This plate is the foot and ballast of a free-standing bench stand that holds a vacuum wand. Datum: the middle of its underside, z up.

- On top, in the middle, stands a 0.09 kg pedestal with a flat sole of 38 x 41 mm.
- Two ISO 10642 M4 x 20 screws come from below at (-10, -10) and (10, 10). They must fill 8 mm long inserts that start at the plate's top face. Their 8.96 mm heads may not stand proud.
- Four stick-on feet, 8 mm across and 2 mm high, sit under the corners, centres 5.5 mm from the edges.
- A level pull of 2 N, 101 mm above the top face and in any direction, must not tip the stand.
- Footprint at most 140 x 85 mm; plate at most 1.1 kg.
- Wiped every shift with isopropanol and water.
- 300 a year, at low cost.

Tipping decides this part, so it needs weight in a small footprint. Mild steel gives that cheaply: 127 x 76 x 12 mm weighs 0.9 kg. With the pedestal that is 9.7 N, acting 32.5 mm from the line of the side feet, and the pull is 115 mm above the bench. The stand tips at 9.7 x 32.5/115 = 2.7 N, against 2 N asked.

The thickness also suits the screws: 20 mm less 12 mm leaves 8 mm for the inserts.

The plate is sawn from flat bar and milled, then phosphated and powder coated against the wet wipes. Coat thins on sharp edges, so the top edge is rounded to 2 mm, the corners to 3 mm, and the lower edge has a 0.5 mm chamfer. The 4.5 mm holes leave room for coat around an M4 screw. Countersinks 9.6 mm across let the heads sink 0.3 mm below the surface.

The part in CadQuery (millimetres):

```python
"""Base plate."""

import cadquery as cq

PLATE_W, PLATE_L, PLATE_T = 76, 127, 12
PLATE_CORNER_R, PLATE_TOP_R = 3, 2
PLATE_CHAMFER = 0.5  # on the underside
SCREW_OFFSET = 10  # on a diagonal of the sole, against rocking either way
CLEAR_D, SINK_D = 4.5, 9.6  # the heads lie just above the plate's underside
SCREWS = [(side * SCREW_OFFSET, side * SCREW_OFFSET) for side in (-1, 1)]

plate = (
    cq.Workplane("XY")
    .box(PLATE_W, PLATE_L, PLATE_T, centered=(True, True, False))
    .edges("|Z")
    .fillet(PLATE_CORNER_R)
    .faces(">Z")
    .edges()
    .fillet(PLATE_TOP_R)
    .faces("<Z")
    .edges()
    .chamfer(PLATE_CHAMFER)
)

# Countersunk from below
result = (
    plate.copyWorkplane(cq.Workplane("YX"))
    .pushPoints(SCREWS)
    .cskHole(CLEAR_D, SINK_D, 90)
)
```
